A servo measures its own output with a potentiometer, and this small piece joins the two shafts. Any looseness in it becomes a position error. It carries only the wiper's drag.

Datum: lower end of the output gear's journal, heights upward. The journal has a socket 3.5 mm in diameter and 1.9 mm deep. A notch 1.5 mm wide and 1.1 mm high runs from the socket out through one side. From 0.3 mm up, a bearing with a 5 mm bore surrounds the journal, and nothing may touch it.

The potentiometer's shaft comes in from below during assembly, unseen, and ends at 1.6 mm. It is 2 mm in diameter with a flat 0.5 mm off its axis, facing the notch, and a 0.2 mm chamfer at its tip. It must not be possible to join the two half a turn out.

Temperature runs from -20 to +60 °C. Quantity: 100,000 a year.

Acetal is springy enough to be pressed on both sides without cracking, and a two-plate mould makes the shape at this volume.

The body is 3.54 mm in diameter and 1.8 mm long, a 0.04 mm press in the socket. One key, 1.54 mm wide and 1 mm high, presses into the notch. It reaches 2.3 mm from the axis and so stays 0.2 mm short of the bearing's bore.

The hole is D-shaped, its flat 0.56 mm off the axis, so the shaft's own flat has 0.06 mm of room. Two small ribs stand 0.1 mm proud of that flat and are crushed by 0.04 mm as the shaft enters, which takes up that room. A funnel 0.45 mm high, 2.6 mm wide at its mouth, finds the unseen shaft and leads it over the ribs.

With one key outside and one flat inside, it goes together only one way. The top edges are chamfered 0.2 mm for pressing in.

The part in build123d (millimetres):

```python
"""Coupler. Sits inside the lower journal and bears only the wiper's drag. With one key outside and one flat inside, it fits one way only."""

from build123d import *

EDGE, LEAD_IN = 0.1, 0.3
COUPLER_D = 3.5
COUPLER_L = 1.8
COUPLER_PRESS = 0.04
KEY_W, KEY_H, KEY_REACH = 1.5, 1.0, 2.3
SOCKET_PLAY, CRUSH_D, CRUSH_PITCH, CRUSH_BITE, FUNNEL_H = 0.06, 0.5, 0.9, 0.04, 0.45
POT_SHAFT_D = 2.0
POT_FLAT = 0.5
UP = (Align.CENTER, Align.CENTER, Align.MIN)


def d_shaped(d, flat):
    """A circle with one flat, on +x."""
    with BuildSketch() as outline:
        Circle(d / 2)
        with Locations((flat, 0)):
            Rectangle(d, d, align=(Align.MIN, Align.CENTER), mode=Mode.SUBTRACT)
    return outline.sketch


with BuildPart() as coupler:
    Cylinder((COUPLER_D + COUPLER_PRESS) / 2, COUPLER_L, align=UP)
    Box(KEY_REACH, KEY_W + COUPLER_PRESS, KEY_H, align=(Align.MIN, Align.CENTER, Align.MIN))
    chamfer(coupler.edges().group_by(Axis.Z)[-1], 2 * EDGE)
    chamfer(coupler.edges().filter_by(Axis.X).group_by(Axis.Z)[-1], 2 * EDGE)
    # Two crush ribs press the shaft's flat, and a funnel leads it over them
    with BuildSketch():
        add(d_shaped(POT_SHAFT_D, POT_FLAT + SOCKET_PLAY))
        with Locations((POT_FLAT - CRUSH_BITE + CRUSH_D / 2, 0)), GridLocations(0, CRUSH_PITCH, 1, 2):
            Circle(CRUSH_D / 2, mode=Mode.SUBTRACT)
    extrude(amount=COUPLER_L, mode=Mode.SUBTRACT)
    with BuildSketch():
        add(d_shaped(POT_SHAFT_D + 2 * LEAD_IN, POT_FLAT + LEAD_IN))
    extrude(amount=FUNNEL_H, taper=40, mode=Mode.SUBTRACT)

result = coupler.part
```
